- Slim upright at the side of a cab's cage, between the side beam and a sloping brace. One of the two in each machine also carries a display.
- Datum: the lower M8 bolt. The upper M8 bolt is 530.3 mm above it, parallel to it.
- The display weighs 320 g and has two M5 threads, 340 and 390 mm above the datum, also parallel. Its side lies against the bar, and its screen reaches 108 mm out from there, along the bolts.
- A finger presses the screen with up to 50 N, square to the bolts.
- The cage has no other rated load.
- It stands in the pilot's view.
- Light rain.
- 40 a year; the same piece must fit both sides.

A thin upright blocks less of the view, so I use a 15 mm square bar. Solid bar lets the M8 bolts clamp it without sleeves, which a small tube would need. The 9 mm holes leave 3 mm on each side.

Pressing the display at 365 mm gives 50 × 365 × 165/530 = 5,700 N mm. At an M5 clearance hole the section modulus is about 535 mm³, so the bending stress is 11 MPa. A press at the screen's far edge, 108 + 7.5 = 115.5 mm from the bar's axis, also twists the bar with 50 × 115.5 = 5,775 N mm. If one end took all of it, the shear in the full section would be 5,775/(0.208 × 15³) = 8 MPa. Together that is √(11² + 3 × 8²), about 18 MPa. 6061-T6 carries that easily and is anodised for the rain.

The bar runs about 15 mm past each end bolt, 560 mm in all. All four holes run the same way on the centreline, so one drilling jig does every piece. Both stays get the display's holes, which makes left and right the same.

The part in FreeCAD (millimetres):

```python
"""Stay."""

import math
import FreeCAD as App
import Part
from FreeCAD import Vector


def cos(degrees):
    return math.cos(math.radians(degrees))


RIGHT = Vector(0, -1, 0)
CLEAR = {3: 3.4, 4: 4.5, 5: 5.5, 6: 6.6, 8: 9, 10: 11, 12: 13}
SILL_Z = 2080
STAY_JOINT_Z = 2610
STAY_RAKE = -2
STAY_BAR = 15
STAY_SPAN = (STAY_JOINT_Z - SILL_Z) / cos(STAY_RAKE)
DISPLAY_SCREWS = (340, 390)
STAY = (-15, round(STAY_SPAN) + 15)
STAY_HOLES = [(Vector(0, STAY_BAR / 2, z), CLEAR[d]) for z, d in ((0, 8), (STAY_SPAN, 8), *((z, 5) for z in DISPLAY_SCREWS))]


start, end = STAY
piece = Part.makeBox(STAY_BAR, STAY_BAR, end - start, Vector(-STAY_BAR / 2, -STAY_BAR / 2, start))
for at, d in STAY_HOLES:
    piece = piece.cut(Part.makeCylinder(d / 2, STAY_BAR, at, RIGHT))

result = piece
Part.show(result)
```
